Design the lower half of a toy's gearbox: two motors, two wheels, two leg cranks. It is greased and must keep fluff out. 100,000 a year.

Datum: x from the middle, y rearward from the wheel axle, z from the lid's joint.
- Gear pins, 2 x 34 mm, across at y = -12, 8.7 and 18.7, z = 0.
- Half axles, 2 mm, at y = 0, z = -5; 1.3 N a wheel, upward. Wheel hubs begin at x = ±18.15. Axle gears: 15.7 mm across, x = 2 to 4.3.
- Crown gears must stay outside x = ±4.35.
- Motors: axes x = ±8, z = 0; bodies 20 mm across, but 15 mm over their upright flats, y = 31.2 to 56.2; bosses 6 mm front, 10 mm rear. Solder tags on the outer flats, y = 53.7, z = ±3.5.
- Crank gears: upright axes (±10, -12), underside z = 3.3, bore 4.6 mm.
- Lid: 2.6 mm dowels, 7.5 mm long, at (-11, -22.8) and (0, 27.6); 2.6 mm screws at (0, -24) and (±21, 41.5), whose bosses meet its roof at z = 10.1.
- Chassis floor z = -12.2, with a window 12.8 x 16.8 mm round the axle; ground z = -18.

Pins and motors share the plane z = 0, so the case is an open tray split there. Every shaft drops in from above. Moulded ABS gives all the seats in one piece, in line with each other.

The tray is 36 mm wide, with 1.8 mm walls and a 1.5 mm floor. The pins lie in 2.04 mm half-round seats that stop 0.9 mm short of the outside, so no pin can creep out. The axles sit 5 mm lower. Their 2.12 mm slots run up to the joint with chamfered mouths, and the lid closes them.

The axle gears reach below the chassis floor. A sump of 12.4 x 16.4 mm goes down through the window to z = -14.7, 3.3 mm above the ground. Pillars beside the axle and crown gears keep them in place along their shafts.

Two more pillars, slotted for the front pin, carry the crank gears on 4.4 mm spigots. Notches for the soldered motor tags lie behind a wall that shuts off the gears.

The model, in build123d:

```python
"""Gear case. The origin is on the ground, 4 mm behind the wheel axle; the lid's joint is at Z = 18."""

import math
from build123d import *

DRAFT = 0.6
LEAD = 0.3
PILOT_D = 2.1
BOSS_D = 5.5
CRANK_X = 10.0
CRANK_Y = -16.0
SPIGOT_D = 4.4
DECK_Z = 29.5
MODULE = 0.5
SHIFT = 0.35
Z_CROWN_PINION = 8
Z_IDLER = 32
Z_IDLER_PINION = 10
Z_AXLE = 30
Z_TAKEOFF = 22
Z_TAKEOFF_PINION = 10
WHEEL_D = 26.0
SHAFT_D = 2.0
FREE_BORE = 2.12
PIN_L = 34.0
AXLE_Z = WHEEL_D / 2
SHAFT_Z = 18.0
AXLE_Y = CRANK_Y + math.sqrt((MODULE * (Z_AXLE + Z_TAKEOFF) / 2) ** 2 - (SHAFT_Z - AXLE_Z) ** 2)
IDLER_Y = AXLE_Y + math.sqrt((MODULE * (Z_AXLE + Z_IDLER_PINION) / 2) ** 2 - (SHAFT_Z - AXLE_Z) ** 2)
CROWN_Y = IDLER_Y + MODULE * (Z_IDLER + Z_CROWN_PINION) / 2
GEAR_X = 1.5
AXLE_GEAR_W = 2.3
DISC_T = 1.2
END_PLAY = 0.15
CROWN_X = 4.5
PILLAR_T = 1.5
PILLAR_W = 4.8
AXLE_GEAR_X = 2.0  # the wheel's hub keeps its gated face off the centre wall
MOTOR_X = 8.0
MOTOR_Y = CROWN_Y + 12.5
MOTOR_D = 20.0
MOTOR_FLATS = 15.0
MOTOR_L = 25.0
MOTOR_NOSE, MOTOR_TAIL = (6.0, 1.6), (10.0, 2.0)
MOTOR_TAG = (3.5, 22.5, 10.5)  # the tags stand on a flat of the end cap: across, from the front face, and out from the axis
THRUST_HALF, THRUST_L = 1.7, 7.0  # the pillar that a crank gear stands on
CASE_HALF, CASE_WALL, CASE_FLOOR, CASE_CHAMFER = 18.0, 1.8, 1.5, 5.0
CASE_Y0, CASE_Y1 = CRANK_Y - 9, MOTOR_Y + MOTOR_L + 0.1 + CASE_WALL
CASE_Z0, CASE_Z1 = SHAFT_Z - MOTOR_D / 2 - 0.1 - CASE_FLOOR, SHAFT_Z + MOTOR_D / 2 + 0.1
SUMP_HALF, SUMP_L, SUMP_Z = 6.2, 16.4, 3.3
CASE_SCREWS = [(0, -28), (21, 37.5), (-21, 37.5)]
DOWELS, DOWEL_D, DOWEL_L = [(-11, CASE_Y0 - 1.8), (0, MOTOR_Y - 3.6)], 2.6, 7.5  # they guide the lid before it reaches the cranks


def drafted(sketch, base, height, angle=DRAFT, mode=Mode.ADD):
    """A sketch on the plane base, extruded with draft: it narrows on its way, or widens if the angle is negative."""
    pull = base if height > 0 else -base
    with BuildPart(mode=Mode.PRIVATE) as prism:
        extrude(sketch, abs(height), dir=pull.z_dir)
        if angle:
            draft([f for f in prism.faces() if abs(f.normal_at().dot(pull.z_dir)) < 0.5], pull, angle)
    add(prism.part, mode=mode)


def block(x0, x1, y0, y1, z0, z1, r=0.0, draft=DRAFT, mode=Mode.ADD, at=Plane.XY):
    """A rib, pad or pocket that has its size at z0 and narrows toward z1."""
    with BuildSketch(at.offset(z0)) as outline:
        with Locations(((x0 + x1) / 2, (y0 + y1) / 2)):
            RectangleRounded(abs(x1 - x0), abs(y1 - y0), r) if r else Rectangle(abs(x1 - x0), abs(y1 - y0))
    drafted(outline.sketch, at.offset(z0), z1 - z0, draft, mode)


def pegs(d, spots, z0, z1, draft=DRAFT, mode=Mode.ADD, at=Plane.XY):
    """Round bosses or holes that are d across at z0 and narrow toward z1."""
    end = d / 2 - abs(z1 - z0) * math.tan(math.radians(draft))
    radii = (d / 2, end) if z1 > z0 else (end, d / 2)
    with Locations(*[at * Pos(x, y, (z0 + z1) / 2) for x, y in spots]):
        Cone(*radii, abs(z1 - z0), mode=mode) if draft else Cylinder(d / 2, abs(z1 - z0), mode=mode)


def bosses(spots, top, root, d=BOSS_D):
    pegs(d, spots, top, root, -DRAFT)


def lead_ins(d, spots, mouth, way, mode=Mode.SUBTRACT):
    """Chamfers at the mouths of holes that run up (1) or down (-1) from there."""
    pegs(d + 2 * LEAD, spots, mouth, mouth + way * (LEAD + 0.1), 45, mode)


def pins(d, spots, root, tip, draft=0.0, lead=LEAD):
    """Pegs with chamfered tips."""
    with BuildPart(mode=Mode.PRIVATE) as part:
        pegs(d, spots, root, tip, draft)
        chamfer(part.edges().group_by(Axis.Z)[-1 if tip > root else 0], lead)
    add(part.part)


def pillar(x0, x1, y0, y1, tip, root):
    """A rib that has its size at its chamfered tip and widens toward its root."""
    with BuildPart(mode=Mode.PRIVATE) as part:
        block(x0, x1, y0, y1, tip, root, draft=-DRAFT)
        chamfer(part.edges().group_by(Axis.Z)[-1 if tip > root else 0], LEAD)
    add(part.part)


def pilots(spots, mouth, floor, at=Plane.XY):
    """Tapered holes for thread-forming screws."""
    pegs(PILOT_D + 0.06, spots, mouth, floor, DRAFT, Mode.SUBTRACT, at)


def both(x, y):
    return [(x, y), (-x, y)]


def sided(side, angle):
    return angle if side > 0 else 180 - angle


def arm(angle, start, end, width, mode=Mode.ADD):
    with Locations(Rot(0, 0, angle) * Pos((start + end) / 2, 0)):
        SlotCenterToCenter(end - start, width, mode=mode)


def tip_radius(z, shift):
    return MODULE * (z / 2 + shift + (0.8 if shift > 0 else 1))


def crown_root(z_pinion):
    """From a pinion's axis to the disc of its crown wheel."""
    return tip_radius(z_pinion, SHIFT) + 0.22


CRANK_Z = SHAFT_Z + crown_root(Z_TAKEOFF_PINION)
CLUTCH_Z = CRANK_Z + DISC_T


def case_ribs(far, mode):
    """Centre wall, motor wall and the ribs beside the motors, from the split to the floor or the roof."""
    block(-GEAR_X + 0.25, GEAR_X - 0.25, CASE_Y0 + 1, MOTOR_Y - 1, SHAFT_Z, far, draft=-DRAFT, mode=mode)
    block(-CASE_HALF + 1, CASE_HALF - 1, MOTOR_Y - 1.8, MOTOR_Y - 0.15, SHAFT_Z, far, draft=-DRAFT, mode=mode)
    for side in (1, -1):
        block(side * (MOTOR_X + MOTOR_FLATS / 2 + 0.1), side * (CASE_HALF - 1), MOTOR_Y + 10, MOTOR_Y + 13, SHAFT_Z, far, draft=-DRAFT, mode=mode)


def case_seats(mode=Mode.SUBTRACT):
    pegs(SHAFT_D + 0.04, [(y, SHAFT_Z) for y in (CRANK_Y, IDLER_Y, CROWN_Y)], -PIN_L / 2 - 0.1, PIN_L / 2 + 0.1, 0, mode, Plane.YZ)
    pegs(MOTOR_NOSE[0] + 0.06, both(MOTOR_X, SHAFT_Z), -MOTOR_Y + 3, -MOTOR_Y - 1, 0, mode, Plane.XZ)
    pegs(MOTOR_TAIL[0] + 0.06, both(MOTOR_X, SHAFT_Z), -CASE_Y1 + 3, -CASE_Y1 - 1, 0, mode, Plane.XZ)


def tray(inset):
    with BuildPart() as part:
        block(inset - CASE_HALF, CASE_HALF - inset, CASE_Y0 + inset, CASE_Y1 - inset, SHAFT_Z, CASE_Z0 + inset * CASE_FLOOR / CASE_WALL)
        chamfer(part.faces().sort_by(Axis.Z)[0].edges().filter_by(Axis.Y), CASE_CHAMFER - 0.55 * inset)
    return part.part


def axle_slot(mode):
    pegs(FREE_BORE, [(AXLE_Y, AXLE_Z)], -CASE_HALF - 1, CASE_HALF + 1, 0, mode, Plane.YZ)
    block(-CASE_HALF - 1, CASE_HALF + 1, AXLE_Y - FREE_BORE / 2, AXLE_Y + FREE_BORE / 2, AXLE_Z, SHAFT_Z, draft=-1, mode=mode)


def seat_lead_ins(mode):
    """The mouths of the pins' seats and of the axles' slots."""
    for y, half, reach in (*((y, SHAFT_D / 2 - 0.1, PIN_L / 2) for y in (CRANK_Y, IDLER_Y, CROWN_Y)), (AXLE_Y, FREE_BORE / 2, CASE_HALF)):
        block(-reach, reach, y - half, y + half, SHAFT_Z - LEAD - 0.15, SHAFT_Z, draft=-45, mode=mode)


def tag_notches(way, mode):
    """The motors' tags and leads pass between the case (-1) and its lid (1)."""
    y = MOTOR_Y + MOTOR_TAG[1]
    for side in (1, -1):
        block(side * (CASE_HALF - CASE_WALL - 0.6), side * (CASE_HALF + 1), y - 2, y + 2, SHAFT_Z, SHAFT_Z + way * (MOTOR_TAG[0] + 2), draft=2, mode=mode)


def dowel_holes(mode):
    pegs(DOWEL_D + 0.1, DOWELS, SHAFT_Z, SHAFT_Z - DOWEL_L - 0.5, mode=mode)
    lead_ins(DOWEL_D + 0.1, DOWELS, SHAFT_Z, -1, mode)


floor, outboard = CASE_Z0 + CASE_FLOOR, AXLE_GEAR_X + AXLE_GEAR_W + 0.25
with BuildPart() as room:
    add(tray(CASE_WALL))
    for side in (1, -1):
        block(0, side * outboard, AXLE_Y - SUMP_L / 2 + 1.4, AXLE_Y + SUMP_L / 2 - 1.4, floor, SUMP_Z + 1.3)
    case_ribs(SUMP_Z, Mode.SUBTRACT)
with BuildPart() as spigots:
    pins(SPIGOT_D, both(CRANK_X, CRANK_Y), CRANK_Z - 0.05, CLUTCH_Z)
    with BuildSketch():
        with Locations(*both(CRANK_X, CRANK_Y)):
            Rectangle(2 * THRUST_HALF - 0.1, THRUST_L)
    extrude(amount=DECK_Z, mode=Mode.INTERSECT)
with BuildPart() as part:
    add(tray(0))
    block(-SUMP_HALF, SUMP_HALF, AXLE_Y - SUMP_L / 2, AXLE_Y + SUMP_L / 2, CASE_Z0, SUMP_Z)
    for x, y in CASE_SCREWS:
        with BuildSketch(Plane.XY.offset(SHAFT_Z)) as ear:
            with Locations((x, y)):
                arm(90 if x == 0 else sided(x, 180), 0, 1.6, BOSS_D + 0.4)
        extrude(ear.sketch, -1.6)
    add(room.part, mode=Mode.SUBTRACT)
    chamfer([edge for wire in part.faces().sort_by(Axis.Z)[-1].inner_wires() for edge in wire.edges()], LEAD)
    bosses(CASE_SCREWS, CASE_Z1, SHAFT_Z)
    pilots(CASE_SCREWS, CASE_Z1, SHAFT_Z)
    pegs(BOSS_D, DOWELS[:1], SHAFT_Z, SHAFT_Z - DOWEL_L - 0.5)
    bosses(DOWELS[1:], SHAFT_Z, floor)
    dowel_holes(Mode.SUBTRACT)
    for side in (1, -1):  # pillars keep the gears in their places
        pillar(side * (outboard + 0.1), side * (outboard + PILLAR_T), AXLE_Y - PILLAR_W / 2, AXLE_Y + 0.5, AXLE_Z - 0.1, floor)
        pillar(side * (CROWN_X - END_PLAY - PILLAR_T + 0.2), side * (CROWN_X - END_PLAY), CROWN_Y - PILLAR_W / 2, CROWN_Y + PILLAR_W / 2, SHAFT_Z, floor)
    seat_lead_ins(Mode.SUBTRACT)
    add(spigots.part)
    for side in (1, -1):  # slotted pillars carry the crank gears, and their spigots centre them
        block(side * (CRANK_X - THRUST_HALF + 0.05), side * (CRANK_X + THRUST_HALF), CRANK_Y - THRUST_L / 2, CRANK_Y + THRUST_L / 2, CRANK_Z - 0.05, floor, draft=-DRAFT)
        block(side * (CRANK_X - 3), side * (CRANK_X + 3), CRANK_Y - SHAFT_D / 2 - 0.02, CRANK_Y + SHAFT_D / 2 + 0.02, SHAFT_Z, CLUTCH_Z, draft=-3, mode=Mode.SUBTRACT)
    case_seats()
    axle_slot(Mode.SUBTRACT)
    tag_notches(-1, Mode.SUBTRACT)

result = part.part
```
